Background: on a food-packing machine two frame tubes end in the open, where crumbs and water from wet cloths would collect inside them. Each end needs closing for good.

Requirements:
- The tube is stainless, 63.5 × 38.1 mm outside, with a 3 mm wall and 5 mm outside corners, cut square.
- The closure must be tight against water and leave no ledge or sharp edge that catches a cloth.
- It carries no load beyond a knock from a trolley.
- Operators reach past it with bare hands.
- Quantity: 50 a year.

A plastic plug would be quick, but it leaves a gap round its edge and can be knocked out. A welded plate of the tube's own metal seals for good, so I use 3 mm 304, laser-cut and tumbled to take off the burr.

The plate measures 61.5 × 36.1 mm, 1 mm inside the tube's outline on every side. That step gives the weld bead a seat, and the bead can be ground flush without cutting into the tube. The opening is 57.5 × 32.1 mm, so the plate still overlaps the wall by 2 mm all round.

Its corners have a 4 mm radius, which keeps the same 1 mm step round the tube's 5 mm corners. At about the wall's own thickness, plate and tube melt evenly.

The model, in build123d:

```python
"""Tube cap."""

from typing import NamedTuple
from build123d import *

WAYS = {"+X": (1, 0, 0), "-X": (-1, 0, 0), "+Y": (0, 1, 0), "-Y": (0, -1, 0), "+Z": (0, 0, 1), "-Z": (0, 0, -1)}


def at(origin, z="+Z", x=None):
    """A place whose z axis points the given way."""
    return Location(Plane(origin, WAYS[x or ("+Y" if z[1] == "X" else "+X")], WAYS[z]))


class Span(NamedTuple):
    """The room that a tube, plate or box takes in the machine."""

    x0: float
    x1: float
    y0: float
    y1: float
    z0: float
    z1: float

    @property
    def size(self):
        return self.x1 - self.x0, self.y1 - self.y0, self.z1 - self.z0

    @property
    def middle(self):
        return Vector(self.x0 + self.x1, self.y0 + self.y1, self.z0 + self.z1) / 2

    @property
    def place(self):
        return Pos(self.middle)

    @property
    def lengthwise(self):
        return at(self.middle, *(("+X", "+Z"), ("+Y", "+X"), ("+Z", "+X"))[self.size.index(max(self.size))])

    def shrunk(self, x=0, y=0, z=0):
        return Span(self.x0 + x, self.x1 - x, self.y0 + y, self.y1 - y, self.z0 + z, self.z1 - z)


def span(x, y, z):
    """Each of x, y and z is a start and a size; a negative size reaches back."""
    return Span(*(v for start, size in (x, y, z) for v in sorted((start, start + size))))


def about(middle, size):
    return middle - size / 2, size


GAUGE_11 = 3.04
TUBE = 38.1
DEEP = 63.5
TUBE_CORNER = 5


def block(x, y, z, mode=Mode.ADD, r=0, along=Axis.Z):
    """A box from three (start, size) pairs, with the edges along one axis rounded."""
    room = span(x, y, z)
    solid = Solid.make_box(*room.size, Plane((room.x0, room.y0, room.z0)))
    add(solid.fillet(r, solid.edges().filter_by(along)) if r else solid, mode=mode)


with BuildPart() as cap:
    block(about(0, DEEP - 2), about(0, TUBE - 2), (0, GAUGE_11), r=TUBE_CORNER - 1)

result = cap.part
```
